In the wheel hub of a hand-pushed field machine, two 6000 ball bearings sit against shoulders. Nuts on the axle clamp everything on it endwise. Something must carry that clamp force between the two inner rings, or the balls are squeezed.

Given, from the middle of the hub:
- bearing inner faces at -30 and +30 mm;
- axle 9.98 mm across, which is slid in from one side;
- hub bore between the bearings 20 mm, and it turns with the wheel;
- inner rings 10 mm inside, 15.1 mm outside;
- clamp force up to 5 kN;
- walking speed, sealed bearings, some damp.

Two pieces a year.

A tube between the inner rings is all this needs; its length is what counts. It is 60.07 mm long, though the hub's shoulders are 60 mm apart: 5 kN on its 72 mm² section shortens it by 0.06 mm, and at a plain 60 mm the balls would get that as side load. I measure the shoulders on the real hub, and face the spacer to 0.06 to 0.08 mm more. Then the nuts clamp ring, spacer and ring solid, and at 5 kN the inner rings stand within 0.02 mm of the shoulders' distance.

I turn it from 14 mm drawn 6061-T6 bar: drill it and face both ends in the lathe, which makes them square. The 14 mm outside is less than the inner ring's 15.1 mm, so it can't touch a seal or the outer ring, and it leaves 3 mm to the turning hub. The 10.2 mm bore slides easily over the axle once the two are in line. Until then the loose spacer can drop those 3 mm and block the axle; a 9.9 mm rod with a tapered nose, put through from the far side, lifts it and leads the axle in.

The ends have a 0.5 mm chamfer, so each face is a ring from 10.2 to 13 mm. The bearing's inner ring has a rounded corner of up to 0.6 mm at its bore, so the two touch from 11.2 to 13 mm, or on 34 mm². At 5 kN that carries 146 MPa, against a yield of about 275 MPa. Steel isn't needed.

CAD program (build123d, mm):

```python
"""Hub spacer. z runs along the axle from one end of the spacer; the middle of the hub is at half its length."""

from build123d import *

LEAD_IN = 0.5
HUB_SEAT = 30
SPACER_OVER = 0.07  # over the shoulders' distance, as 5 kN shortens the spacer by 0.06; face it to suit the real hub
AXLE_D = 10
SPACER_D = 14


def half_section(*points):
    """A turned outline from (diameter, z) corners."""
    with BuildSketch(Plane.XZ) as sketch:
        with BuildLine():
            Polyline([(d / 2, z) for d, z in points], close=True)
        make_face()
    return sketch.sketch


def sleeve(d, bore, length, lead=LEAD_IN):
    """The half section of a plain bush or collar, chamfered outside."""
    return half_section((bore, 0), (d - 2 * lead, 0), (d, lead), (d, length - lead), (d - 2 * lead, length), (bore, length))


with BuildPart() as part:
    revolve(sleeve(SPACER_D, AXLE_D + 0.2, 2 * HUB_SEAT + SPACER_OVER), Axis.Z)

result = part.part
```
